The latch bolt of a decorative padlock slides left and right, pushed right by a spring and drawn left by the key. Sizes in mm from the body's centre, x right and y up.

- Shackle toe: its catch face is at y 6.65, from its inner edge at x 5.57 to the notch's floor at x 7.35. That edge swings on R14.9 about (−8, 12.8). Shutting the shackle must push the bolt aside.
- Guides: y 6.83 and 9.17 beside the toe; a 2.15 slot at y 4.8, left of x −7. Front and back rails are 1.35 apart.
- Stop: a rib's end at x 2.6, y 4.4–6.8, its corners rounded to R0.46.
- Spring: bore 2.3, along y 4.8, from a seat at x −7 to the bolt at x 0.
- Key: axis (0, −3.7), barrel 3 across, bit reach 3.5. It turns anticlockwise from pointing down to 240° and must rest there unheld.
- A pull on the shackle lifts the nose with 56 N.
- Greased, indoors; 100,000 a year.

All the working faces lie in one plane, so the bolt is a flat stamping: 1 mm DC01 steel strip, tumbled and zinc plated. It has 0.35 mm of play between the rails.

The nose reaches x 6.9 and must go back 1.1 mm to free the toe. Its underside is square to the pull and bears over 0.95 mm, so 56 N gives about 59 MPa. The front leans 15°, which lets the closing toe push the bolt aside.

The tail is 1.8 mm wide. Its diagonal is 2.06 mm, so it fits the spring's 2.3 mm bore, and at 8.3 mm long it runs 1.3 mm past the seat into its slot.

A leg reaches down to the key with a 55° ramp, 1.75 mm from the key's axis. The bit draws the bolt (3.5 − 1.75) / sin 55° = 2.1 mm. Dead centre comes at 235°, so at 240° the bit is 5° past it and rests there.

The part in OpenSCAD (millimetres):

```openscad
// Bolt.

$fn = 96;

KEY_Y = -3.7;
BARREL_D = 3;
BOLT_T = 1;
BOLT_R = 0.5;
BAR_Y0 = 7;
BAR_Y1 = 9;
NOSE_X = 7;  // the nose's corner before it is rounded
NOSE_R = 0.25;
BEVEL_ANGLE = 15;  // the bevel's lean
BEVEL = (BAR_Y1 - BAR_Y0) * tan(BEVEL_ANGLE);
LEG_X0 = 0;
LEG_X1 = 2.6;
KNEE_Y = 3;
FOOT_Y = -2.4;
FOOT_W = 1.4;
RAMP_ANGLE = 55;  // its slope
RAMP_R = BARREL_D / 2 + 0.25;  // its distance from the key's axis
RAMP_Y = KEY_Y + RAMP_R / cos(RAMP_ANGLE);  // where it crosses x = 0
TANG_W = 1.8;
TANG_L = 8.3;
TANG_ROOT_R = 0.15;
SPRING_Y = 4.8;
FOOT_X = (FOOT_Y - RAMP_Y) / tan(RAMP_ANGLE);
BOLT_CORNERS = [  // x, y, radius
    [NOSE_X, BAR_Y0, NOSE_R],
    [NOSE_X - BEVEL, BAR_Y1, BOLT_R],
    [LEG_X0, BAR_Y1, BOLT_R],
    [LEG_X0, SPRING_Y + TANG_W / 2, TANG_ROOT_R],
    [LEG_X0 - TANG_L, SPRING_Y + TANG_W / 2, BOLT_R],
    [LEG_X0 - TANG_L, SPRING_Y - TANG_W / 2, BOLT_R],
    [LEG_X0, SPRING_Y - TANG_W / 2, TANG_ROOT_R],
    [LEG_X0, KNEE_Y, BOLT_R],
    [FOOT_X - FOOT_W, FOOT_Y, BOLT_R],
    [FOOT_X, FOOT_Y, BOLT_R],
    [LEG_X1, RAMP_Y + LEG_X1 * tan(RAMP_ANGLE), BOLT_R],
    [LEG_X1, BAR_Y0, BOLT_R],
];

function xy(corner) = [corner[0], corner[1]];
function unit(v) = v / norm(v);

// Arc of radius r that rounds corner p between its neighbours a and b
function corner_arc(a, p, b, r) =
    let (
        u = unit(a - p),
        v = unit(b - p),
        half = acos(u * v) / 2,
        inward = unit(u + v),
        centre = p + inward * r / sin(half),
        middle = atan2(-inward[1], -inward[0]),
        reach = sign(cross(u, v)) * (90 - half),
        steps = ceil($fn * (180 - 2 * half) / 360)
    )
    [for (i = [0:steps])
        let (angle = middle + reach * (1 - 2 * i / steps))
        centre + r * [cos(angle), sin(angle)]];

module rounded_polygon(corners) {
    n = len(corners);
    polygon([for (i = [0:n - 1])
        each corner_arc(
            xy(corners[(i + n - 1) % n]),
            xy(corners[i]),
            xy(corners[(i + 1) % n]),
            corners[i][2]
        )]);
}

module bolt() {
    linear_extrude(height = BOLT_T)
        rounded_polygon(BOLT_CORNERS);
}

bolt();
```
